Oil for a lift cylinder runs along the outside wall of the machine in rigid pipe. We need the straight run between two weld-on flange blocks, whose facing sides are 3,400 mm apart.

The pipe's centre lies 75 mm off the wall. A second run lies parallel, 140 mm above or below, and each is held in block clamps about 50 mm wider than the pipe.

Working pressure is 25 MPa, and the relief valves open at 31.25. Flow reaches 410 l/min; keep it under 5 m/s. Hot scale and the odd knock from a crane chain are to be expected. Allow for 12 a year.

A straight pipe between two blocks needs only a saw cut at each end, square for the welds, at 3,400 mm.

I choose 82.55 mm tube with a 12.7 mm wall. Its clamps come to about 133 mm and so fit the 140 mm pitch. The 57 mm bore has 2,565 mm2, and 410 l/min flows through it at 2.7 m/s.

At 31.25 MPa the thick-wall stress at the bore is 31.25 x (41.3² + 28.6²) / (41.3² - 28.6²) = 89 MPa. S235 carries that with a factor of 2.6 to yield and welds easily to the blocks. The heavy wall also stands up to knocks better than a thin one.

The model, in CadQuery:

```python
"""Long main."""

import cadquery as cq

THICK_PIPE = 82.55
LONG_MAIN_L = 3400


def tube(d, bore, length):
    part = cq.Workplane("XY").circle(d / 2)
    if bore:
        part = part.circle(bore / 2)
    return part.extrude(length / 2, both=True)


PIPE_WALL = {THICK_PIPE: 12.7}
d = THICK_PIPE
length = LONG_MAIN_L

result = tube(d, d - 2 * PIPE_WALL[d], length)
```
